Please design the side wall of an indoor robot's electronics bay. It carries the lid, at worst 650 N on one wall. The same piece, turned half round, makes the other side: 2,000 a year.

Datum: robot's centre at floor level; x right, y forward, z up.

- Base plate's top z 105, its hatch edge x 77; lid's underside z 259.5.
- From z 110 up, keep x below 93 clear: equipment is lowered in from above. Drive brackets begin at x 98.
- M4 screws down into the plate: x 84, y ±102.
- M4 screws up through caster pivots and plate, ending in threads on you: x 84, y ±30 and ±50.
- Cross members, M4 from outside: y ±50, z 185; y ±120 and ±160, z 235; y ±70 and ±86, z 246.5.
- Aerials, M6: y ±85, z 228.
- Motor cable rises at x 77 to 89, y ±14.

Leads are tied to the wall, and plugs are reached through it.

Both edges need a flange, and the neighbours settle which way each turns. The drive brackets leave only 3 mm outside the wall, so the foot turns inward, as far as the hatch. An inward flange at the top would block equipment on its way down, so that one turns outward, to x 106, and the lid rests on it. The result is a Z in 2 mm S235, laser-cut, folded and powder coated. It is 340 mm long, 10 mm past the outermost screws.

Clinch nuts on the foot take the pivots' screws, so foot, plate and pivot are clamped together. The foot is notched for the motor cable.

Four windows let hands and leads through. Between them stand columns 22 mm wide, or 16 mm beside the cable-tie slots. One such column, 86 mm high and pinned at both ends, buckles at π² × 210,000 × 10.7 / 86² = 3.0 kN, so even the whole 650 N on one won't buckle it, as long as the load is in line with the wall.

The lid can bear on the flange's edge, though, 12 mm outside the wall's middle, and then it also bends the wall, with 650 × 12 = 7,800 N mm. One column alone would yield, at 7,800 / (16 × 2² / 6) = 731 MPa. A load over the middle windows falls mainly on the two columns beside them, 32 mm in all, and if the wall stood free, these would yield too, at 7,800 / (32 × 2² / 6) = 366 MPa. So the wall needs its cross members. They hold it sideways from z 235 up, and the bending then fades toward the foot. At the top of the lower middle window, z 170, half is left: 7,800 × (170 − 105) / (235 − 105) = 3,900 N mm. On the two columns that comes to 3,900 / (32 × 2² / 6) = 183 MPa, or 193 MPa with the direct load, against a yield point of 235 MPa.

CAD program (build123d, mm):

```python
"""Bulkhead. A wall of the electronics bay; the lid rests on its top flange."""

from build123d import *

BODY_R = 225
LID_Z = 262
DECK_Z = 317
BASE_Z = 102
BASE_T = 3
FLOOR_Z = BASE_Z + BASE_T
CLEAR = {3: 3.4, 4: 4.5, 5: 5.5, 6: 6.6}
NUT_HOLE = {3: 4.2, 4: 5.4, 6: 8.7}  # shanks of self-clinching nuts
LID_T = 2.5
FRAME_TOP = LID_Z - LID_T
LIDAR_Z = 248
PIVOT_Y = 40
BLOCK_HOLES = (-10, 10)
FRAME_T = 2
BAY_X, BULKHEAD_L, BULKHEAD_LIP = 93, 340, 16
BULKHEAD_SCREW_X, BULKHEAD_SCREW_Y = 84, 102
BEAM_SCREW_Y = (70, 86)
SHELF_Z = 198
SIDE_SCREW_DROP = 13
SHELF_SCREW_Y = (-50, 50)
BRIDGE_SCREW_Y = (120, 160)
CABLE_NOTCH = (178, 28)
AERIAL_Y, AERIAL_Z = 85, 228
TIE_SLOT, TIE_PITCH = (6, 3), 8
WALL_TIES = {"drive": (71, 147, 0), "low": (71, 128, 0), "deck": (100, 221, 0), "post": (135, 222, 90), "button": (161, 190, 90)}  # y, z and the bundle's heading


def grid(size, at=(0, 0)):
    return [(at[0] + i * size[0] / 2, at[1] + j * size[1] / 2) for i in (1, -1) for j in (1, -1)]


BLOCK_SCREWS = [(s * BULKHEAD_SCREW_X, t * PIVOT_Y + v) for s in (1, -1) for t in (1, -1) for v in BLOCK_HOLES]
BULKHEAD_SCREWS = grid((2 * BULKHEAD_SCREW_X, 2 * BULKHEAD_SCREW_Y))


def outline(points, plane=Plane.XZ):
    """A closed outline; a corner with a third number is rounded to that radius."""
    with BuildSketch() as sketch:
        Polygon(*[p[:2] for p in points], align=None)
        for p in (p for p in points if len(p) > 2):
            fillet(sketch.vertices().sort_by_distance((*p[:2], 0))[0], p[2])
    face = sketch.sketch.face()
    return plane * (face if face.normal_at().Z > 0 else -face)


def folded(points, t, plane):
    """The section of a sheet folded along this centre line, with an inside radius of one thickness."""
    line = [Vector(*p) for p in points]
    ways = [(b - a).normalized() for a, b in zip(line, line[1:])]
    sides = {1: [], -1: []}
    for p, a, b in zip(line, [ways[0], *ways], [*ways, ways[-1]]):
        out, turn = Vector(-a.Y - b.Y, a.X + b.X) * (t / 2 / (1 + a.dot(b))), a.cross(b).Z
        for s in sides:
            q = p + out * s
            sides[s].append((q.X, q.Y, t if turn * s > 0 else 2 * t) if abs(turn) > 1e-6 else (q.X, q.Y))
    return outline(sides[1] + sides[-1][::-1], plane)


def rounded(width, height, corner, plane, at=(0, 0)):
    with BuildSketch(plane) as sketch:
        with Locations(at):
            RectangleRounded(width, height, corner)
    return sketch.sketch


def pierce(places, d, plane=Plane.XY, depth=2 * DECK_Z):
    """Holes square to the plane, so deep to each side of it."""
    with Locations(*[plane.location * Pos(*p) for p in places]):
        Cylinder(d / 2, 2 * depth, mode=Mode.SUBTRACT)


def tie_slots(ties, plane):
    """Two slots leave a bridge for each cable tie."""
    with BuildSketch(plane) as slots:
        with Locations(*[Pos(x, y) * Rot(0, 0, heading) for x, y, heading in ties]):
            with GridLocations(0, TIE_PITCH, 1, 2):
                SlotOverall(*TIE_SLOT)
    extrude(slots.sketch, BASE_T, both=True, mode=Mode.SUBTRACT)


web, low, high = BAY_X + FRAME_T / 2, FLOOR_Z + FRAME_T / 2, FRAME_TOP - FRAME_T / 2
with BuildPart() as wall:
    extrude(folded([(BAY_X - BULKHEAD_LIP, low), (web, low), (web, high), (BAY_X + BULKHEAD_LIP - 3, high)], FRAME_T, Plane.XZ), BULKHEAD_L / 2, both=True)
    for width, height, y, z in ((120, 46, 0, 147), (120, 38, 0, 224), (70, 86, 117, 167), (70, 86, -117, 167)):
        extrude(rounded(width, height, 10, Plane.YZ, (y, z)), BODY_R, mode=Mode.SUBTRACT)
    extrude(rounded(*CABLE_NOTCH, 3, Plane.XY.offset(FLOOR_Z)), FRAME_T, mode=Mode.SUBTRACT)
    pierce(BULKHEAD_SCREWS, CLEAR[4])
    pierce(BLOCK_SCREWS, NUT_HOLE[4])
    for ys, top in ((SHELF_SCREW_Y[1:], SHELF_Z), (BRIDGE_SCREW_Y, LIDAR_Z), (BEAM_SCREW_Y, FRAME_TOP)):
        pierce([(s * y, top - SIDE_SCREW_DROP) for s in (1, -1) for y in ys], CLEAR[4], Plane.YZ)
    pierce([(s * AERIAL_Y, AERIAL_Z) for s in (1, -1)], CLEAR[6], Plane.YZ)
    tie_slots([(s * y, z, heading) for y, z, heading in WALL_TIES.values() for s in (1, -1)], Plane.YZ.offset(BAY_X))

result = wall.part
```
